- The visible skin of a powered right hand, and its only seal against splashes and crumbs.
- It goes over a soft hand-shaped shell, about 59 mm across at the wrist, 74 mm over the knuckles and 87 mm over the ball of the thumb, with five separate digits.
- Its open end lies 0.5 mm in front of a 48 mm wrist ring that the wearer turns by hand, so it must not cover the ring.
- Fingers and thumb swing about 49 degrees at each stroke. The drive's rated torque is 6.8 N m, and the skin may use only part of it.
- It should pass for a hand at arm's length, grip smooth objects, and be replaceable in the clinic when stained.
- Quantity: 40 a year, plus spares.

Stretch decides the material. The glove has to pass over the ball of the thumb with an opening much narrower than that, and come off its mould's core the same way. Silicone does both, grips well and wipes clean. It is pressed in one piece round a hand-shaped core, so there is no seam to leak.

Apart from the nails, the wall is 1.4 mm, thinning to about 1.2 mm at the back of the cuff's edge. A thicker skin would last longer, but its pull at the knuckles grows with it, and the motor has to overcome that at each opening. The torque it really takes is to be measured on the finished hand.

In front of the cuff, the inside stands 0.1 mm off the shell, so the glove can be drawn on. The cuff flares toward the wrist and ends short of the ring. If the 0.1 mm gap ran right out to the open end, splashes could creep in. So the inside of the cuff's last 8 mm is about 1 mm smaller than the shell all round, with the wall kept: the cuff stretches by some 3.5% and grips the shell. The grip fades out over the next 16 mm. Five nails are moulded with the skin: 9 x 8 mm on the fingers and 11 x 11 mm on the thumb, standing 0.4 mm proud. They need no later work and can't come off.

CAD program (build123d, mm):

```python
"""Glove. Silicone glove in one piece, with moulded nails; its cuff flares toward the wrist ring.

X is the wrist axis: the ring's front face is at -8.5, the glove's open end at -9, and the fingers point to -X.
Y runs from the index to the little finger and Z to the back of the hand."""

import functools
import math
from build123d import *

PALM_ROWS = [  # x, y from, y to, z from, z to, fullness
    (0, -31, 31, -26, 42, 2.1), (-9, -31, 31, -23, 39, 2.2), (-18, -30, 30, -21, 35, 2.4), (-30, -35, 38, -18, 33, 2.5),
    (-44, -47, 46, -23, 33, 2.7), (-64, -50, 43, -25, 35, 3.1), (-82, -44, 40, -9, 38, 2.8), (-98, -38, 39, 3, 40, 3)]
FINGER_ROWS = {  # y of the finger; then x, z, half width and half height from the web to the tip
    "index": (-25, [(-109, 20, 9.5, 12), (-119, 18, 9, 11), (-129, 12, 9, 10), (-139, 2, 9, 9), (-147, -8, 8.5, 8.5), (-153, -16, 7, 7)]),
    "middle": (-5.5, [(-112, 24, 9.5, 13), (-123, 25, 9, 12), (-135, 17, 9, 11), (-143, 3, 9, 9), (-146, -10, 8.5, 8.5), (-148, -22, 7.5, 7.5)]),
    "ring": (13, [(-111, 22, 9, 13), (-122, 22, 8.5, 11), (-134, 17, 8.5, 10), (-143, 5, 8, 9), (-147, -7, 8, 8), (-148, -18, 7, 7)]),
    "little": (31, [(-106, 19, 8, 11), (-115, 19, 8, 10), (-125, 18, 8, 9), (-133, 15, 7.5, 8), (-140, 10, 7.5, 7.5), (-147, 3, 6.5, 6.5)])}
THUMB_Y = -15
THUMB_ROWS = [(-72, -22, 18, 16), (-87, -29, 13, 13), (-101, -35, 11.5, 11), (-113, -40, 10.5, 10), (-125, -42, 10.5, 10.5), (-133, -45, 7, 7.5)]
COLUMNS = (-0.9, -0.64, -0.4, -0.12, 0.12, 0.4, 0.64, 0.9)  # where the net's lines run across the palm
RING = 2 * len(COLUMNS) + 2
FINGER_NAIL, THUMB_NAIL, NAIL_HEIGHT = (9, 8, 0.25), (11, 11, 0.25), 0.4  # length, width, and where it lies between a digit's last two rows
GLOVE_WALL = 1.4
CUFF_GRIP = 1.2  # the cuff is drawn in by this, inside and out, so that its last 8 mm are about 1 smaller than the shell all round and seal on it


def polar(r, angle):
    return Vector(r * math.cos(math.radians(angle)), r * math.sin(math.radians(angle)))


def digit_rings(y, rows, count, lead):
    """Rings of count points round a digit's middle line, which comes from lead."""
    line, full, rings = [lead] + [Vector(x, y, z) for x, z, _, _ in rows], 3 / (2 + math.cos(math.tau / count)), []
    for k, (_, _, wide, high) in enumerate(rows, 1):
        along = (line[min(k + 1, len(rows))] - line[k - 1]).normalized()
        spots = [polar(full, 360 * i / count) for i in range(count)]
        rings.append([line[k] + Vector(along.Z * s.Y * high, -s.X * wide, -along.X * s.Y * high) for s in spots])
    return rings


@functools.cache
def hand_net():
    points, faces = [], []

    def loop(spots):
        points.extend(spots)
        return list(range(len(points) - len(spots), len(points)))

    def bridge(*loops):
        for a, b in zip(loops, loops[1:]):
            faces.extend((a[k - 1], a[k], b[k], b[k - 1]) for k in range(len(a)))

    def cap(rim, crown=Vector()):
        half = len(rim) // 2
        mids = [rim[0], *loop([(points[rim[k]] + points[rim[-k]]) / 2 + crown for k in range(2, half - 1)]), rim[half]]
        for k in range(half - 2):
            faces.extend([(mids[k], rim[k + 1], rim[k + 2], mids[k + 1]), (mids[k + 1], rim[-k - 2], rim[-k - 1], mids[k])])

    palm, full = [], 3 / (2 + math.cos(math.tau / RING))
    for x, y0, y1, z0, z1, n in PALM_ROWS:
        back = [(c, (1 - abs(c) ** n) ** (1 / n)) for c in COLUMNS]
        spots = [(-1, 0), *back, (1, 0), *((c, -rise) for c, rise in back[::-1])]
        palm.append(loop([Vector(x, (y0 + y1 + a * (y1 - y0) * full) / 2, (z0 + z1 + b * (z1 - z0) * full) / 2) for a, b in spots]))
    roots = []
    for y, rows in FINGER_ROWS.values():
        rings = digit_rings(y, rows, 6, Vector(PALM_ROWS[-1][0], y, rows[0][1]))
        for k in (0, 3):  # the webs between the fingers
            rings[0][k] = Vector(rings[0][k].X + 1, y + (rings[0][k].Y - y) * 0.75, rings[0][k].Z)
        loops = [loop(r) for r in rings]
        bridge(*loops)
        cap(loops[-1])
        roots.append(loops[0])
    bridge(*palm, [roots[0][0], *(r[k] for r in roots for k in (1, 2)), roots[-1][3], *(r[k] for r in roots[::-1] for k in (4, 5))])
    for a, b in zip(roots, roots[1:]):
        faces.extend([(a[3], a[2], b[1], b[0]), (a[4], a[3], b[0], b[5])])
    ball = [[palm[row][k] for k in (0, -1, -2, -3, -4)] for row in (4, 5, 6)]  # the thumb grows from these four by two faces
    faces[:] = [f for f in faces if not set(f) <= {i for row in ball for i in row}]
    for row in ball:
        points[row[-1]] += Vector(0, 5, 0)
    thumb = [loop(r) for r in digit_rings(THUMB_Y, THUMB_ROWS, 12, Vector(-62, THUMB_Y, -6))]
    bridge([ball[1][0], *ball[2], ball[1][4], *ball[0][::-1]], *thumb)
    cap(thumb[-1], Vector(-3, 0, -1))
    return points, faces


def smooth(points, faces):
    """For each point of a net its place on the surface, and the Bezier points beside that, in each face and on each edge."""
    around, inner, along = {}, {}, {}
    for f in faces:
        for i in f:
            around.setdefault(i, []).append(f)
    for f in faces:
        for k, i in enumerate(f):
            n = len(around[i])
            inner[f, i] = (points[i] * n + (points[f[k - 1]] + points[f[k - 3]]) * 2 + points[f[k - 2]]) / (n + 5)
            for j in (f[k - 1], f[k - 3]):
                along[i, j] = along.get((i, j), Vector()) + inner[f, i] / 2
    return {i: sum((inner[f, i] for f in fs), Vector()) / len(fs) for i, fs in around.items()}, inner, along


def normals(faces, corner, along):
    total = {}
    for f in faces:
        for k, i in enumerate(f):
            total[i] = total.get(i, Vector()) + (along[i, f[k - 3]] - corner[i]).cross(along[i, f[k - 1]] - corner[i])
    return {i: v.normalized() for i, v in total.items() if i >= RING}


@functools.cache
def hand_inward():
    """How each point of the net moves when the surface goes 1 mm inward."""
    points, faces = hand_net()
    corner, _, along = smooth(points, faces)
    normal = normals(faces, corner, along)
    inward = moves = [-normal.get(max(i, RING + i % RING), Vector()) for i in range(len(points))]
    for _ in range(2):
        reached = smooth(moves, faces)[0]
        moves = [v + inward[i] - reached[i] if i in reached and i >= 2 * RING else v for i, v in enumerate(moves)]
    return [Vector(0, v.Y, v.Z) if i < 3 * RING else v for i, v in enumerate(moves)]


def hand_surface(depth, short=0):
    """The faces that lie depth under the glove's outside and end short of its cuff, and their edge at the wrist."""
    points, faces = hand_net()
    moved = [p + v * (depth + CUFF_GRIP * (i < 3 * RING)) - Vector(short * (i < 3 * RING), 0, 0) for i, (p, v) in enumerate(zip(points, hand_inward()))]
    corner, inner, along = smooth(moved, faces)
    normal = normals(faces, corner, along)
    along = {(i, j): p - normal[i] * (p - corner[i]).dot(normal[i]) for (i, j), p in along.items() if i >= RING}
    patches = [Face.make_bezier_surface([[corner[a], along[a, d], along[d, a], corner[d]], [along[a, b], inner[f, a], inner[f, d], along[d, c]],
                                         [along[b, a], inner[f, b], inner[f, c], along[c, d]], [corner[b], along[b, c], along[c, b], corner[c]]])
               for f in faces if min(f) >= RING for a, b, c, d in [f]]
    rim = [(RING + (k - 1) % RING, RING + k) for k in range(RING)]
    return patches, Wire([Edge.make_bezier(corner[a], along[a, b], along[b, a], corner[b]) for a, b in rim])


def sewn(faces):
    solid = Solid(Shell(faces))
    return solid if solid.volume > 0 else Solid(Shell([-face for face in faces]))


def filled(depth, short=0):
    faces, edge = hand_surface(depth, short)
    return sewn([*faces, Face(edge)])


@functools.cache
def nails():
    """A plate on the back of each digit's end, half sunk in the glove's wall."""
    prisms = []
    for y, rows, (length, width, share), side in [*((*finger, FINGER_NAIL, 1) for finger in FINGER_ROWS.values()), (THUMB_Y, THUMB_ROWS, THUMB_NAIL, -1)]:
        before, end = (Vector(x, y, z) for x, z, _, _ in rows[-2:])
        along = (end - before).normalized()
        back = Plane(before + (end - before) * share, x_dir=along, z_dir=Vector(along.Z, 0, -along.X) * side)
        prisms.append(extrude(back * RectangleRounded(length, width, 0.4 * width), 15).solid())
    return ((filled(-NAIL_HEIGHT) & Compound(prisms)) - filled(GLOVE_WALL / 2)).solids()


(outside, edge), (inside, inner_edge), plates = hand_surface(0), hand_surface(GLOVE_WALL), nails()
with BuildPart() as glove:
    add(sewn([*outside, *inside, Face(edge, [inner_edge])]))
    add(plates)

result = glove.part
```
